The head of a robot's wrist swings in a fork and holds the gearing that turns the tool. Design its housing. Datum: crossing of bend axis (y) and tool axis (x, forward).

- Fork's inner faces: y ±96.
- Bend reducer: 120 mm body, 30 mm deep; twelve M6 on a 136 mm circle. Its output face, 24 mm beyond its seat, lies at y −96.
- Opposite: a journal piece seated at y 92, with a 50 mm spigot and four M5 on a 62 mm circle.
- Tool reducer: seat at x 165, 140 mm body, 43 mm deep; ten M6 on a 156 mm circle.
- Gear shaft along x at y 57, in two 47 × 12 mm bearings starting at x 35 and x 86. Its mitre gear meets a cross shaft on the bend axis, whose end bearing (22 × 6 mm) starts at y 27.
- Hoses pass along x through the centre, in the tool reducer's 40 mm tube. This turns in a 52 × 7 mm seal that starts at x 91.
- A 6 mm pin on each reducer's bolt circle sets its angle: at x 68 for the bend reducer, at y −78 for the tool reducer.
- To set the bend axis's encoder, a 6 mm gauge pin comes through the fork at x 58, z −35.
- Tray sensor on top: two M5 at x 106 and 150, y 30, on a face at z 92.
- Bend torque: 900 N m peak. Greased inside, hosed outside.
- 400 a year.

The hoses decide the layout. They cross the bend axis at its centre, so the housing is a drum in front with two ears behind it and an open gap between them, from y −30 to 26.

The drum is 180 mm across, just over the tool reducer's flange. One ear is a cup for the bend reducer, seated at y −72 and closed by a 9 mm floor. The other holds the mitre gears and the journal's seat. A boss carries the cross shaft's end bearing and reaches into the gap only to y 14.

The gear shaft's 47 mm bore is cut from the front face in one pass, down to x 35, so its two bearings are in line. The spur gears' room opens to the same face and is closed by the tool reducer. The shaft's bore cuts through the reducer's pilot, so an O-ring can't seal there: the flange is bedded in liquid gasket, and covers the bore's edge by 4.5 mm.

So many joined rooms suit a casting: A356, sand-cast round three cores, then milled and bored from three sides. Tapped ports allow both gear rooms to be greased.

CAD program (CadQuery, mm):

```python
"""Wrist housing."""

import math
import cadquery as cq

WAYS = {"+X": (1, 0, 0), "-X": (-1, 0, 0), "+Y": (0, 1, 0), "-Y": (0, -1, 0), "+Z": (0, 0, 1), "-Z": (0, 0, -1)}
PITCH = {5: 0.8, 6: 1, 10: 1.5}  # ISO 261 coarse
DOWELS = {6: 16}  # ISO 2338: length
STOCK = 3  # left on cast faces that are machined
DRAFT = 1.5
SLOPE = math.tan(math.radians(DRAFT))
LEAD = 0.8  # lead-in of seats in castings


class J5:
    circle, count, start = 136, 12, 15
    body, back, top = 120, 30, 24
    dowel = (136, 0, 6)


class J6:
    circle, count, start = 156, 10, 18
    body, back = 140, 43
    dowel = (156, 180, 6)


CENTRE_TUBE = (40, 34)  # of the hollow units
TUBE_SEAL = (40, 52, 7)  # DIN 3760; as sold, its jacket is 0.25 larger and its lip smaller
BEARINGS = {"6900": (10, 22, 6), "6005": (25, 47, 12)}  # ISO 15
MITRE_BACK = 35  # from the cone's apex
TAIL_BEARING = (-30, -24)
TRUNNION_CIRCLE = 62

DRUM_X = (88, 165)  # back and front of the twist housing, from the wrist centre
FORK_IN = 96
J5_MASTERING = (58, -35)  # x, z from the wrist centre: a pin goes through the cheek into the housing
SHAFT_Y = 1.5 * (24 + 52) / 2
DRUM = [(0, DRUM_X[0]), (90, DRUM_X[0]), (90, DRUM_X[1] + STOCK), (0, DRUM_X[1] + STOCK)]
DRUM_FLOOR = 98
J5_SEAT_Y, TRUNNION_Y = J5.top - FORK_IN, SHAFT_Y + MITRE_BACK


class FAR_EAR:
    r, y, root = 78, -30, 52


class NEAR_EAR:
    r, y, root, web, rib = 44, 26, 44, 70, 60


SENSOR_AT = (128, 30, 92)
SENSOR_SCREWS = [(-22, 0), (22, 0)]
TAIL_BOSS = (36, 14)  # round the cross shaft's small bearing: diameter, y


def face(at, way):
    return cq.Plane(at, (0, 1, 0) if "X" in way else (1, 0, 0), WAYS[way])


def polar(r, angle):
    return r * math.cos(math.radians(angle)), r * math.sin(math.radians(angle))


def ring(circle, count, start=0):
    """Points on a bolt circle: so many at even steps, or at a list of angles."""
    angles = [start + 360 * k / count for k in range(count)] if isinstance(count, int) else count
    return [polar(circle / 2, a) for a in angles]


def revolved(profile, at=(0, 0, 0), way="+Z"):
    """A profile of (radius, height) turned about the way through at."""
    plane = face(at, way)
    return (
        cq.Workplane(cq.Plane(at, plane.xDir, plane.yDir * -1))
        .polyline(profile).close()
        .revolve(360, (0, 0, 0), (0, 1, 0))
    )


def rod(d, z0, z1, at=(0, 0, 0), way="+Z"):
    return cq.Workplane(face(at, way)).workplane(offset=z0).circle(d / 2).extrude(z1 - z0)


def brick(xs, ys, zs):
    return (
        cq.Workplane("XY")
        .box(xs[1] - xs[0], ys[1] - ys[0], zs[1] - zs[0], centered=False)
        .translate((xs[0], ys[0], zs[0]))
    )


def seat(at, way, d, depth, lead=0, over=0):
    """A milled round seat. It is cleared `over` its mouth too: depth 0 is a face."""
    if lead:
        return revolved([(0, -depth), (d / 2, -depth), (d / 2, -lead), (d / 2 + lead, 0), (0, 0)], at, way)
    return rod(d, -depth, over, at, way)


def holes(at, way, d, depth, points=((0, 0),)):
    """Like holes, at points on the face that their mouths share."""
    return (
        cq.Workplane(face(at, way)).workplane(offset=1)
        .pushPoints(list(points)).circle(d / 2).extrude(-(depth + 1))
    )


def taps(at, way, d, depth, points=((0, 0),)):
    """Tapped holes, with the drill that goes before the tap."""
    core = round(d - PITCH[d] + 0.01, 1)
    return holes(at, way, d, depth, points).union(holes(at, way, core, depth + 3 * PITCH[d], points))


def clocking(at, way, circle, angle, d):
    """The hole for the pin that clocks a flange on its pilot. Seen from the mating face, the angle runs the other way."""
    return holes(at, way, d, DOWELS[d] / 2 + 1, ring(circle, [angle]))


def ear(r, root, y):
    """A round lug on the bend axis that runs into the drum, drawn from the parting out to y."""
    lug = cq.Workplane("XZ")
    for offset, ease in ((0, abs(y) * SLOPE), (-y, 0)):
        x, z = polar(r + ease, 90 - math.degrees(math.atan2(r - root, DRUM_FLOOR)))
        lug = (
            lug.workplane(offset=offset)
            .moveTo(x, z)
            .threePointArc((-r - ease, 0), (x, -z))
            .lineTo(DRUM_FLOOR + 4, -root - ease)
            .lineTo(DRUM_FLOOR + 4, root + ease)
            .close()
        )
    return lug.loft(ruled=True)


# Leans the back face away from the parting
wedge = (
    cq.Workplane("XY")
    .polyline([
        (DRUM_X[0] - 5, -100),
        (DRUM_X[0] + 0.1 + 100 * SLOPE, -100),
        (DRUM_X[0] + 0.1, 0),
        (DRUM_X[0] + 0.1 + 100 * SLOPE, 100),
        (DRUM_X[0] - 5, 100),
    ])
    .close()
    .extrude(300, both=True)
)

sensor_pad = (
    cq.Workplane(face((SENSOR_AT[0], 0, SENSOR_AT[2] - 18), "+Y"))
    .placeSketch(cq.Sketch().rect(64, 40).vertices().fillet(4))
    .extrude(SENSOR_AT[1] + 14, taper=DRAFT)
)

skin = (
    revolved(DRUM, way="+X").faces("<X").edges().fillet(11)
    .cut(wedge)
    .union(rod(NEAR_EAR.rib, 0, DRUM_FLOOR, (0, SHAFT_Y, 0), "+X"))
    .union(ear(FAR_EAR.r, FAR_EAR.root - 6, J5_SEAT_Y - STOCK))
    .cut(revolved([(0, -80), (J5.body / 2 - STOCK, -80), (J5.body / 2 - STOCK - 1.5, J5_SEAT_Y + J5.back),
                   (0, J5_SEAT_Y + J5.back)], way="+Y"))
    .union(ear(NEAR_EAR.r, NEAR_EAR.root, NEAR_EAR.web))
    .union(revolved([(0, 66), (NEAR_EAR.r - 1, 66), (NEAR_EAR.r - 2, TRUNNION_Y + STOCK),
                     (0, TRUNNION_Y + STOCK)], way="+Y"))
    .union(sensor_pad)
)

gap = brick((-95, DRUM_X[0]), (FAR_EAR.y, NEAR_EAR.y), (-95, 95)).cut(rod(*TAIL_BOSS, NEAR_EAR.y, way="+Y"))
gears = (
    rod(130, DRUM_FLOOR + STOCK, DRUM_X[1] + 10, way="+X")
    .union(rod(38, 0, DRUM_X[1] + 10, (0, SHAFT_Y, 0), "+X"))
    .union(rod(44, SHAFT_Y - 18, TRUNNION_Y + 10, way="+Y"))
)
part = (
    skin.cut(gap)
    .cut(gears)
    .cut(brick((92, 164), (0, 48), (SENSOR_AT[2], SENSOR_AT[2] + 12)))
)

front, j5_seat, trunnion = (DRUM_X[1], 0, 0), (0, J5_SEAT_Y, 0), (0, TRUNNION_Y, 0)
cuts = [
    seat(front, "+X", 220, 0, over=8),
    seat(front, "+X", J6.body, J6.back + 2, LEAD),
    seat((120, 0, 0), "+X", 138, 120 - DRUM_FLOOR),
    seat((DRUM_FLOOR, 0, 0), "+X", TUBE_SEAL[1], TUBE_SEAL[2], LEAD),
    seat((DRUM_FLOOR - TUBE_SEAL[2], 0, 0), "+X", CENTRE_TUBE[0] + 3, 5),
    holes((DRUM_X[1], SHAFT_Y, 0), "+X", 44, DRUM_X[1]),
    holes((DRUM_X[1], SHAFT_Y, 0), "+X", BEARINGS["6005"][1], DRUM_X[1] - MITRE_BACK),
    taps(front, "+X", 6, 15, ring(J6.circle, J6.count, J6.start)),
    taps((DRUM_FLOOR, SHAFT_Y, 0), "+X", 5, 11, ring(58, [110, 250])),  # washers here hold the shaft's bearings
    seat(j5_seat, "-Y", 164, 0, over=8),
    seat(j5_seat, "-Y", J5.body, J5.back + 3, LEAD),
    taps(j5_seat, "-Y", 6, 15, ring(J5.circle, J5.count, J5.start)),
    seat(trunnion, "+Y", 100, 0, over=8),
    seat(trunnion, "+Y", 50, MITRE_BACK - TAIL_BEARING[1], LEAD),
    seat((0, SHAFT_Y + TAIL_BEARING[1], 0), "+Y", BEARINGS["6900"][1], 13, LEAD),
    taps(trunnion, "+Y", 5, 15, ring(TRUNNION_CIRCLE, 4, 45)),
    taps(SENSOR_AT, "+Z", 5, 12, SENSOR_SCREWS),
]

# Drillings into the gear rooms, tapped for flush plugs; a nipple takes the plug's place for regreasing
for at, way, wall in [
    ((110, 0, -90), "-Z", 22), ((110, -90, 0), "-Y", 22),  # the spur gears' room
    ((-44, SHAFT_Y, 0), "-X", 20), ((0, SHAFT_Y, -44), "-Z", 20),  # the mitre gears' room
]:
    cuts += [taps(at, way, 10, 13), holes(at, way, 8.5, wall)]

cuts += [
    clocking(j5_seat, "-Y", *J5.dowel),
    clocking(front, "+X", *J6.dowel),
    # One of two reamed holes across a joint: a pin gauge enters both at one angle only, and there the encoder is set
    holes((J5_MASTERING[0], NEAR_EAR.web, J5_MASTERING[1]), "+Y", 6, 10),
]

for cut in cuts:
    part = part.cut(cut)

result = part
```
